At the back of two wrist drives in each robot, 80 a year in all, an encoder board needs a cover that also centres it and guides a cable tube turning slowly in the middle. Measured from the brake's rear shoulder, 72 across, there is a spigot of 57, 1 high; the board, 56.8 across, lies from 7.5 to 9.1, with two M2.5 screw heads on top at radius 25, at -25° and 155°, and an 8 mm socket rising to 18 at (0, -22). The tube is 20 outside, in a plain bush of 23, and ends at 13; motor leads pass at (25, 0) in a 5 mm bush, five M3 screws come through on a 66 circle at 0, 45, 135, 225 and 315°, a motor socket of 17 by 13 is bonded on the back at (0, 20.5), and the whole drive goes in through a bore of 73.

One inside diameter of 57 does two jobs: it sits on the brake's spigot and it centres the board. That bore and the bush's seat are turned in one chucking, so the tube runs true to the encoder. The material is 6061.

The shape is a shallow cup, 12 high. Its flange is 72 across and 3 thick, under the M3 heads. The body above is 60, which clears those 5.5 mm heads by 0.25, and that leaves a wall of 1.5. Nothing heavy leans on it; the flat back only carries the motor socket.

The lid is 2.5 thick and starts 0.4 above the board. The board's screw heads stand higher than that, so they rise into two holes of 5.5, which also let a driver reach them. An 11 mm hole clears the socket, and one of 5 holds the leads' bush. The cap stays below the tube's end by 1.

The model, in CadQuery:

```python
"""Large end cap. z starts at the output face of the drive's gear, so the brake's rear shoulder lies at z = 81.5."""

import math
import cadquery as cq

BOND = 0.06  # play of a bonded seat
LEAD = 0.5  # lead-in chamfer
CLEAR = {2.5: 2.9, 3: 3.4, 4: 4.5, 5: 5.5, 6: 6.6, 8: 9, 10: 11, 16: 17.5}
HEAD = {2.5: 4.5, 3: 5.5, 4: 7, 5: 8.5, 6: 10, 8: 13, 10: 16, 16: 24}  # ISO 4762
GEARS = {
    "large": {"tube": (20, 1)},  # size 20
}
WINDING_GAP = 2


def frameless(bearing, windings, stator_d, stator, housing_d, brake, m):
    """The stack behind a hollow gear: seal, front bearing, motor, rear bearing with its wave washer, brake, encoder, end cap."""
    foot = windings + stator + WINDING_GAP
    shield = foot + bearing[2] + 0.5
    back, pcd = shield + brake, (stator_d + housing_d) / 2
    return {"housing_d": housing_d, "m": m, "pcd": pcd, "crown": pcd - HEAD[m] - 0.5, "way": stator_d / 2 - 5,
            "brake": back, "brim": back + 2, "cap": back + 11}


MODULES = {
    "large": frameless((25, 37, 7), windings=39, stator_d=60, stator=22, housing_d=72, brake=12, m=3),  # 6805
}


def polar(r, angle):
    return r * math.cos(math.radians(angle)), r * math.sin(math.radians(angle))


def bolt_circle(pcd, count, start=0):
    return [polar(pcd / 2, start + 360 * k / count) for k in range(count)]


def broken(profile):
    """The profile's corners, with each chamfer as two."""
    corners = []
    for k, (d, z, *size) in enumerate(profile):
        for other in (profile[k - 1], profile[(k + 1) % len(profile)]) if size else ():
            share = size[0] / math.hypot((other[0] - d) / 2, other[1] - z)
            corners.append((d + (other[0] - d) * share, z + (other[1] - z) * share))
        corners += [] if size else [(d, z)]
    return corners


def brake_circle(size):
    return bolt_circle(MODULES[size]["pcd"], 4, 45)


def module_earth(size):
    return [(MODULES[size]["pcd"] / 2, 0)]


def encoder_circle(size):
    return bolt_circle(2 * MODULES[size]["way"], 2, -25)


def encoder_socket(size):
    return 0, 3 - MODULES[size]["way"]


def lead_ways(size):
    """The phases pass on one side, and the thermistor's pair on the other."""
    return bolt_circle(2 * MODULES[size]["way"], 2)


def stack_holes(size):
    """For the brake's screws and the earth screw, which pass cap, brake and shield."""
    return brake_circle(size) + module_earth(size)


CAP_LID = 2.5


def end_cap_profile(size):
    """Piloted on the brake, it centres the encoder's board and carries the cable tube's bush."""
    module, seat = MODULES[size], GEARS[size]["tube"][0] + 3
    shoulder, brim, cap, crown = module["brake"] - 1, module["brim"], module["cap"], module["crown"]
    pilot = crown - 3
    return [
        (pilot, shoulder, 0.3), (module["housing_d"], shoulder), (module["housing_d"], brim, LEAD), (crown, brim), (crown, cap, 1),
        (seat, cap), (seat, cap - CAP_LID), (pilot, cap - CAP_LID)]


BUSH = (5 - BOND, 4)
size = "large"
module = MODULES[size]
profile = end_cap_profile(size)

brim = cq.Workplane("XY", origin=(0, 0, module["brim"]))
cap = cq.Workplane("XY", origin=(0, 0, module["cap"]))

result = (
    cq.Workplane("XZ")
    .polyline([(d / 2, z) for d, z in broken(profile)])
    .close()
    .revolve(360, (0, 0, 0), (0, 1, 0))
    .copyWorkplane(brim)
    .pushPoints(stack_holes(size))
    .hole(CLEAR[module["m"]], module["brim"] - (module["brake"] - 1))
    .copyWorkplane(cap)
    .pushPoints(encoder_circle(size))
    .hole(5.5, CAP_LID)
    .copyWorkplane(cap)
    .pushPoints(lead_ways(size)[:1])
    .hole(BUSH[0] + BOND, CAP_LID)
    .copyWorkplane(cap)
    .pushPoints([encoder_socket(size)])
    .hole(11, CAP_LID)
)
```
